Every gripper is bolted to this piece, the last one of a 210 kg robot. Datum: the tool face, depths measured back from it; angles seen from the tool, from the right toward the top; mm.
- Tool side: ISO 9409-1-125, with centre bore 80 H7, M10 threads on circle 125, and a 10 H7 pin hole at 90°. Tools may be of any diameter.
- Reducer's output: face at 17, 132 across and 8 thick, with a spigot 56 across standing 3 out of it. Twelve M8 threads on circle 100, the first at 15°; an 8 mm dowel at radius 50, 0°.
- Reducer's fixed case: starts at 27.
- Zero mark: a radial feeler at 0°, depth 21, reads a surface 170 across and drops into a 4 mm notch.
- Load: 2,060 N, acting 240 ahead and 270 off the axis; peak torque 2 kN·m.
- 1,000 a year.

Tools are changed often and their screws are tightened hard, so the threads should be steel: 42CrMo4, turned from heat-treated bar. The holes are drilled in a jig, and the screw heads are sunk on the mill.

Twelve M8 screws at about 30 kN hold 12 × 30 × 0.15 × 0.05 = 2.7 kN·m by friction, against a peak of 2. The dowel shares the load and sets the angle. The heads clamp 8.5 mm and lie below the tool face. At 15° they fall between the M10 threads, of which there are eleven, with the pin hole in the twelfth place.

The zero mark lies behind the reducer's output face. A rim of 138 mm bore and 170 mm outside therefore reaches back over the output, 3 mm clear of it, and ends at 25 mm, 2 mm short of the fixed case. The notch is in that rim, where no tool can cover it. A recess 3.5 mm deep takes the reducer's spigot.

The model, in build123d:

```python
"""Tool flange. z runs from the wrist's centre out toward the tool: the tool face lies at z = 215, so a depth of 17 is z = 198. Angles run from x toward y."""

import math
from collections import namedtuple
from build123d import *

ADD = Mode.ADD
CUT = Mode.SUBTRACT
SHOULDER_X, SHOULDER_Z = 350, 675
LINK_LENGTH = 1150
FLANGE_X = 215
BASE_TOP = 232
RING_D, RING_TOP = 480, 358
SHOULDER_FACE = 20
STOP_ANGLES = (9, 41)
DRUM_Y = (-215, -45)
ELBOW_FACE = -170
WRIST_D = 234
ELBOW_D = 304
ELBOW_SEAT = -122
GEAR_FRONT = -313
NECK_BACK = -241
NECK_HALF = 55
NECK_RIM_D = 136
CHEEK_LEFT = 112
SWING_FRONT = 168
HAND_D, SWING_D = 176, 220


def up(z=0, x=0, y=0):
    return Plane((x, y, z), x_dir=(1, 0, 0), z_dir=(0, 0, 1))


def down(z=0, x=0, y=0):
    return Plane((x, y, z), x_dir=(1, 0, 0), z_dir=(0, 0, -1))


def right(y=0, x=0, z=0):
    return Plane((x, y, z), x_dir=(1, 0, 0), z_dir=(0, -1, 0))


def left(y=0, x=0, z=0):
    return Plane((x, y, z), x_dir=(1, 0, 0), z_dir=(0, 1, 0))


def front(x=0, y=0, z=0):
    return Plane((x, y, z), x_dir=(0, 1, 0), z_dir=(1, 0, 0))


def back(x=0, y=0, z=0):
    return Plane((x, y, z), x_dir=(0, 1, 0), z_dir=(-1, 0, 0))


def polar(r, angle):
    return (r * math.cos(math.radians(angle)), r * math.sin(math.radians(angle)))


def circle(d, count, start=0):
    """Places at even steps on a pitch circle."""
    return [polar(d / 2, start + 360 * k / count) for k in range(count)]


def turned(profile, at=Plane.XY, mode=ADD):
    """Revolves a profile of (diameter, height) about the plane's normal. An open profile is closed by a straight line between its ends."""
    with BuildSketch(Plane(at.origin, x_dir=at.x_dir, z_dir=-at.y_dir)) as half:
        Polygon(*dict.fromkeys((d / 2, z) for d, z in profile), align=None)
    return revolve(half.sketch, Axis(at.origin, at.z_dir), mode=mode)


def broken(profile, edge=0.5):
    """A closed turning profile whose square outside corners are chamfered."""
    points, out = [Vector(d / 2, z) for d, z in dict.fromkeys(profile)], []
    way = sum(a.cross(b).Z for a, b in zip(points, points[1:] + points[:1]))
    for before, here, after in zip(points[-1:] + points, points, points[1:] + points[:1]):
        a, b = before - here, after - here
        size = min(edge, 0.3 * a.length, 0.3 * b.length)
        sharp = here.X > 0 and abs(a.dot(b)) < 1e-6 and b.cross(a).Z * way > 0 and size >= 0.2
        out += [here + a.normalized() * size, here + b.normalized() * size] if sharp else [here]
    return [(round(2 * p.X, 3), round(p.Y, 3)) for p in out]


def stepped(start, *steps):
    """One side of a profile: from the height start, each (diameter, height) runs to that height."""
    heights = [start, *(z for _, z in steps)]
    return [point for (d, z), last in zip(steps, heights) for point in ((d, last), (d, z))]


def drill(*groups):
    """Cuts groups of holes. Blind ones end in the drill's point."""
    for holes in groups:
        steps = [*([holes.sink] if holes.sink else []), (holes.d, holes.depth), *([(holes.core, holes.core_depth)] if holes.core else [])]
        side = [(d, -z) for d, z in stepped(-holes.clear, *steps)]
        with BuildPart(mode=Mode.PRIVATE) as tool:
            turned([(0, side[0][1]), *side, (0, side[-1][1] - 0.3 * side[-1][0] * holes.point)])
        add([place * tool.part for place in spots(holes)], mode=CUT)


def spots(holes):
    """The place of each screw or pin of a group."""
    return [holes.at.location * Pos(*p) for p in holes.points]


PITCH = {4: 0.7, 5: 0.8, 6: 1, 8: 1.25, 10: 1.5, 12: 1.75, 16: 2}
CLEARANCE = {4: 4.5, 5: 5.5, 6: 6.6, 8: 9, 10: 11, 12: 13.5, 16: 17.5}
HEAD = {4: (7, 3), 5: (8.5, 4), 6: (10, 5), 8: (13, 6), 10: (16, 8), 12: (18, 10), 16: (24, 14)}  # ISO 4762: head, key
Holes = namedtuple("Holes", "at points d depth sink point clear reamed core core_depth pitch", defaults=(None, 0, 0, False, 0, 0, 0))


def tapped(at, points, size, depth, pitch=None, **more):
    pitch = pitch or PITCH[size]
    return Holes(at, points, size, depth, point=1, core=round(size - pitch + 0.01, 1), core_depth=depth + math.ceil(2 * pitch), pitch=pitch, **more)


def dowelled(at, points, d, depth):
    return Holes(at, points, d, depth, point=1, reamed=True, core=d - 0.2, core_depth=depth + 0.5)


class Bolts(namedtuple("Bolts", "at points size length grip")):
    """Socket screws whose heads bear on a plane and which clamp a thickness of grip."""

    def passes(self, sink=0, clear=0):
        return Holes(self.at.offset(sink), self.points, CLEARANCE[self.size], sink + self.grip, (round(HEAD[self.size][0] + 1.6), sink) if sink else None, clear=clear)

    def taps(self):
        return tapped(self.at.offset(-self.grip), self.points, self.size, self.length - self.grip + max(2, math.ceil(1.5 * PITCH[self.size])))


Reducer = namedtuple("Reducer", "height carrier head bore case bearing seal pilot")
REDUCERS = {1: Reducer(172, 330, (380, 30), 130, [36, (RING_D, RING_TOP - BASE_TOP), (410, 156)], (20, 20), 10, (410, 140)),
            2: Reducer(165, 262, None, 60, [14, (392, SHOULDER_FACE - DRUM_Y[1]), (322, 85), (310, 148)], (15, 18), 9, (322, 75)),
            3: Reducer(128, 196, (236, 20), 34, [23, (ELBOW_D, ELBOW_SEAT - ELBOW_FACE), (244, 66), (236, 112)], (12, 14), 8, (244, 57)),
            4: Reducer(86, 146, (186, 32), 58, [35, (WRIST_D - 2, NECK_BACK - GEAR_FRONT), (176, 86)], (9, 10), 7, (176, 79)),
            5: Reducer(85, NECK_RIM_D, None, 37, [6, (164, 37), (170, CHEEK_LEFT - NECK_HALF), (SWING_D, 81), (170, 84)], (9, 12), 7, (170, 47)),
            6: Reducer(58, 112, (132, 8), 17, [10, (HAND_D - 2, 30), (138, 56)], (8, 8), 6, (138, 40))}
CARRIER6_X = SWING_FRONT + 30
CARRIER6_SPIGOT = (56, 3)
SHOULDER = right(0, SHOULDER_X, SHOULDER_Z)
ELBOW = right(0, 0, LINK_LENGTH)
SEATS = {1: up(BASE_TOP), 2: right(SHOULDER_FACE, SHOULDER_X, SHOULDER_Z), 3: left(ELBOW_FACE), 4: back(NECK_BACK), 5: left(NECK_HALF), 6: back(CARRIER6_X)}
GAUGE_REACH = 16
NOTCH_D = 4
GAUGE_ROOM = 32


def radial(at, r, angle, height):
    """A plane that looks away from another plane's normal."""
    point = lambda u, v, w=0: at.from_local_coords((u, v, w))
    return Plane(point(*polar(r, angle), height), x_dir=at.z_dir, z_dir=point(*polar(1, angle)) - at.origin)


GAUGE_SEATS = {1: back(-RING_D / 2 - GAUGE_REACH, 0, 342), 2: radial(SHOULDER, 200 + GAUGE_REACH, sum(STOP_ANGLES) / 2, 70), 3: radial(ELBOW, ELBOW_D / 2 + GAUGE_REACH, -98, 136),
               4: down(-REDUCERS[4].head[0] / 2 - GAUGE_REACH, -260), 5: left(51 + GAUGE_REACH, -126), 6: left((HAND_D - 6) / 2 + GAUGE_REACH, FLANGE_X - 5 - GAUGE_ROOM / 2)}  # this one and its probe stay behind the spigot of the tool flange
NOTCH_SHIFTS = {2: Pos(-SHOULDER_X, 0, -SHOULDER_Z), 3: Pos(0, 0, -LINK_LENGTH)}  # into the frame of the next link
NOTCHES = {axis: Holes(Plane(NOTCH_SHIFTS.get(axis, Location()) * at.offset(-GAUGE_REACH).location), [(0, 0)], NOTCH_D, 1, point=1, clear=1) for axis, at in GAUGE_SEATS.items()}
FLANGE_BOLTS = Bolts(front(CARRIER6_X + 8.5), circle(100, 12, 15), 8, 20, 8.5)
CLOCKING = {1: [(0, 145)], 2: [(-69, 69)], 3: [(0, 80)], 4: circle(158, 2), 5: circle(112, 2), 6: [(50, 0)]}  # dowels in the carriers; in the wrist they share the torque with the screws
DOWELS = {axis: (10, 24) if axis < 5 else (8, 16) for axis in CLOCKING}


def along_z(holes):
    """A group of holes of the wrist, for a piece whose z runs along axis 4."""
    return holes._replace(at=Plane(front().location.inverse() * holes.at.location))


def clocking(axis):
    """The holes for the dowels that clock a reducer's carrier, in the piece that it is bolted to."""
    (d, length), seat = DOWELS[axis], Plane(Pos(0, 0, LINK_LENGTH * (axis == 3)) * SEATS[axis].location)
    return dowelled(seat, CLOCKING[axis], d, length / 2 + 1)


FLANGE_BORE, FLANGE_GROOVE = (80, 8), (CARRIER6_X + 2, 2.5, 1.5)  # diameter and depth; start, width and depth
FLANGE_SKIRT = (138, GAUGE_SEATS[6].origin.X - 4)  # bore and end of the rim that reaches back over the reducer's carrier, and has the mastering notch
FLANGE = broken([(0, CARRIER6_X + CARRIER6_SPIGOT[1] + 0.5), *stepped(CARRIER6_X + CARRIER6_SPIGOT[1] + 0.5, (CARRIER6_SPIGOT[0], CARRIER6_X), FLANGE_SKIRT),
                 *stepped(FLANGE_SKIRT[1], (HAND_D - 6, FLANGE_GROOVE[0]), (HAND_D - 6 - 2 * FLANGE_GROOVE[2], sum(FLANGE_GROOVE[:2])), (HAND_D - 6, FLANGE_X - 5), (160, FLANGE_X)),
                 (FLANGE_BORE[0], FLANGE_X), (FLANGE_BORE[0], FLANGE_X - FLANGE_BORE[1]), (0, FLANGE_X - FLANGE_BORE[1])], 0.8)
FLANGE_HOLES = [along_z(FLANGE_BOLTS.passes(FLANGE_X - CARRIER6_X - FLANGE_BOLTS.grip))._replace(depth=FLANGE_X - CARRIER6_X + 1), tapped(up(FLANGE_X), circle(125, 12, 90)[1:], 10, 21), dowelled(up(FLANGE_X), circle(125, 12, 90)[:1], 10, 19),
                along_z(clocking(6)), along_z(NOTCHES[6])]


def lathe_piece(profile, *holes):
    with BuildPart() as piece:
        turned(profile)
        drill(*holes)
    return piece.part


result = lathe_piece(FLANGE, *FLANGE_HOLES)
```
